Design the piston of a double-acting air cylinder, 25 mm bore, 12.7 mm stroke, 8 bar. Distances run rearward from the piston's front stop face.
- Soft stop pads with 9.5 mm holes: one 18 mm across on the rod in front, one 16 mm across and 3 mm thick behind. The faces that they touch are 13.5 mm apart, which sets the stroke. The rear pad must stay on the piston.
- Rod: 9.96 mm, its end 4 mm in, with an M4 thread; M4 x 12 cap screw, 7 mm of it in the rod. No air may pass along the screw; O-ring 5 x 1.
- To carry: a piston seal 25 x 18 x 2.25; two half-ring magnets, 22.2 x 14 x 3; a split guide ring over them, 22.4 mm inside, 4 mm wide.
- Air enters through 1 mm holes, centred 1.7 mm behind the front face when forward and 0.5 mm behind the rear face when back.
- 3,000 a year.

Everything here is round and must run true to the rod, so the piston is turned from 6061-T6 bar. Lands, grooves and the rod's socket are cut in one chucking and the back in a second. Aluminium is light at the stops and does not shunt the magnets' field.

The body is 24.6 mm across, which leaves 0.2 mm a side to the bore. A stepped groove takes the magnets at 13.8 mm and the guide ring at 22.4 mm, so the ring locks the magnets in. The seal has its own groove behind.

At each end a boss the size of the pad, 18 and 16 mm, leaves a ring-shaped room through which air reaches the face at the end of the stroke.

The screw clamps a 5 mm web, with the O-ring squeezed 25 per cent in a 0.75 mm recess. Its head sinks into an 8 mm bore. Round that bore a 10 mm spigot, 2.3 mm long, stretches the rear pad on and leaves it 0.7 mm to compress.

The model, in build123d:

```python
"""Piston. Z runs from the front face to the rear, where a spigot of the rod's size carries the rear pad."""

from build123d import *

M4_CLEAR = 4.5
EDGE = 0.3
ROD_D = 10
PISTON_L, PISTON_D = 13.5, 24.6
FRONT_BOSS, REAR_BOSS = (18, 2), (16, 0.6)  # diameter and length of the pads' seats: air passes round them in the end positions
WEAR_AT = 5.1
WEAR_W = 4
WEAR_ID = 22.4
MAGNET_ID = 14
MAGNET_T = 3
SIDE_PLAY = 0.2  # of magnet and wear ring in their grooves
SEAL_AT, SEAL_GROOVE_D, SEAL_GROOVE_W = 10, 18, 2.4  # groove of a 25 x 18 pneumatic piston seal
ROD_SOCKET = 4
PISTON_WEB = 5
HEAD_ROOM_D = 8
SCREW_SEAL_D, SCREW_SEAL_DEPTH = 7.2, 0.75
PAD_SPIGOT_L = 2.3


def turned(outline):
    """A section through the axis Z from (diameter, z) corners."""
    with BuildSketch(Plane.XZ) as section:
        Polygon(*[(d / 2, z) for d, z in outline], align=None)
    return section.sketch


def groove(outer_d, floor_d, middle, width):
    """The four corners of a square groove, in the order of rising z."""
    return [(outer_d, middle - width / 2), (floor_d, middle - width / 2), (floor_d, middle + width / 2), (outer_d, middle + width / 2)]


(front_d, front_l), (rear_d, rear_l) = FRONT_BOSS, REAR_BOSS
back, seal_floor, screw_seat = PISTON_L - rear_l, ROD_SOCKET + SCREW_SEAL_DEPTH, ROD_SOCKET + PISTON_WEB
wear, end = groove(PISTON_D, WEAR_ID, WEAR_AT, WEAR_W + SIDE_PLAY), PISTON_L + PAD_SPIGOT_L
with BuildPart() as piston:
    revolve(turned([(ROD_D + 2 * EDGE, 0), (front_d, 0), (front_d, front_l), (PISTON_D - 2 * EDGE, front_l), (PISTON_D, front_l + EDGE),
                    *wear[:2], *groove(WEAR_ID, MAGNET_ID - SIDE_PLAY, WEAR_AT, MAGNET_T + SIDE_PLAY), *wear[2:],
                    *groove(PISTON_D, SEAL_GROOVE_D, SEAL_AT, SEAL_GROOVE_W),
                    (PISTON_D, back - EDGE), (PISTON_D - 2 * EDGE, back), (rear_d, back), (rear_d, PISTON_L),
                    (ROD_D, PISTON_L), (ROD_D, end - EDGE), (ROD_D - 2 * EDGE, end),
                    (HEAD_ROOM_D, end), (HEAD_ROOM_D, screw_seat), (M4_CLEAR, screw_seat), (M4_CLEAR, seal_floor),
                    (SCREW_SEAL_D, seal_floor), (SCREW_SEAL_D, ROD_SOCKET), (ROD_D, ROD_SOCKET), (ROD_D, EDGE)]), Axis.Z)

result = piston.part
```
